An upright pin ties each end of a grab's cylinder to its yoke. It passes the full thrust, 110.6 kN, but hardly moves: it only lets the cylinder settle in line.

Heights from the cylinder's axis:
- cylinder eye, bore 40 mm, from -40 to +40 mm;
- yoke bosses, bore 40 mm, from 41 to 88 mm above and the same below. Each is about 80 mm across. An 8 mm hole runs right across the lower one, through the bore's centre line, 77 mm below the cylinder's axis.

A fitter drops the pin in from the top, with the bosses already painted. It must not work out when the grab is shaken. Mud and rain reach it. 300 a year.

Bending settles the diameter. Half the thrust acts 20 mm from the middle of the eye and is held at the middle of a boss, 64.5 mm out: 55.3 kN × 44.5 mm = 2.5 kN m. At 39.9 mm diameter that is 395 N/mm². A 30 mm pin would see about 940, beyond the yield of 42CrMo4.

So it is turned from 42CrMo4, induction-hardened and ground. As it doesn't turn in work, I leave out grease drillings and a flat on the head.

A 50 mm head, 10 mm thick, rests on the upper boss, so weight keeps the pin in place. An 8 mm cross hole, 165 mm under the head, takes a spring pin through the lower boss, well away from the highest bending. The shank is 182 mm long and shows 6 mm below the boss. A 2 mm chamfer at the tip leads it in. Its play in the bosses is only 0.1 mm, and paint 0.06 mm thick round a bore would take 0.12 mm, so I ask the yoke's designer to have both 40 mm bores plugged over their full 47 mm while the yoke is painted. That leaves them bare to mud and rain, so the fitter greases the shank before dropping the pin in.

The part in build123d (millimetres):

```python
"""Cylinder pin. z = 0 is under the head, 88 mm above the cylinder's axis; the shank runs down, toward -z."""

from build123d import *

PLAY = 0.1  # comes off every pin and shaft
FLOAT = 1  # end play at each side of a pivot
TIP = 2
UNDERCUT = (2.5, 0.3)
EYE_PIN_D = 40
EYE_HEAD_D, EYE_HEAD_T, EYE_PIN_TAIL = 50, 10, 6
CROSS_D = 8
APEX_L = 47
APEX_CROSS = 11
EYE_H = 80


def half_section(points):
    """A turned piece's half section through (diameter, z)."""
    with BuildSketch(Plane.XZ) as sketch:
        Polygon(*[(d / 2, z) for d, z in points], align=None)
    return sketch.sketch


def groove(d, floor, start, width):
    return [(d, start), (floor, start), (floor, start + width), (d, start + width)]


APEX_Z = EYE_H / 2 + FLOAT
EYE_PIN_GRIP = 2 * (APEX_Z + APEX_L)


def pin_section(d, length, head_d, head_t):
    d -= PLAY
    return half_section([(0, -length), (d - 2 * TIP, -length), (d, TIP - length), *groove(d, d - 2 * UNDERCUT[1], -UNDERCUT[0], UNDERCUT[0])[:3], (head_d, 0),
                         (head_d, head_t - TIP), (head_d - 2 * TIP, head_t), (0, head_t)])


EYE_PIN_CROSS = EYE_PIN_GRIP - APEX_CROSS
d = EYE_PIN_D
length = EYE_PIN_GRIP + EYE_PIN_TAIL
cross = EYE_PIN_CROSS
head_d = EYE_HEAD_D
head_t = EYE_HEAD_T

with BuildPart() as pin:
    revolve(pin_section(d, length, head_d, head_t), Axis.Z)
    with Locations((0, 0, -cross)):
        Cylinder(CROSS_D / 2, 2 * d, rotation=(90, 0, 0), mode=Mode.SUBTRACT)

result = pin.part
```
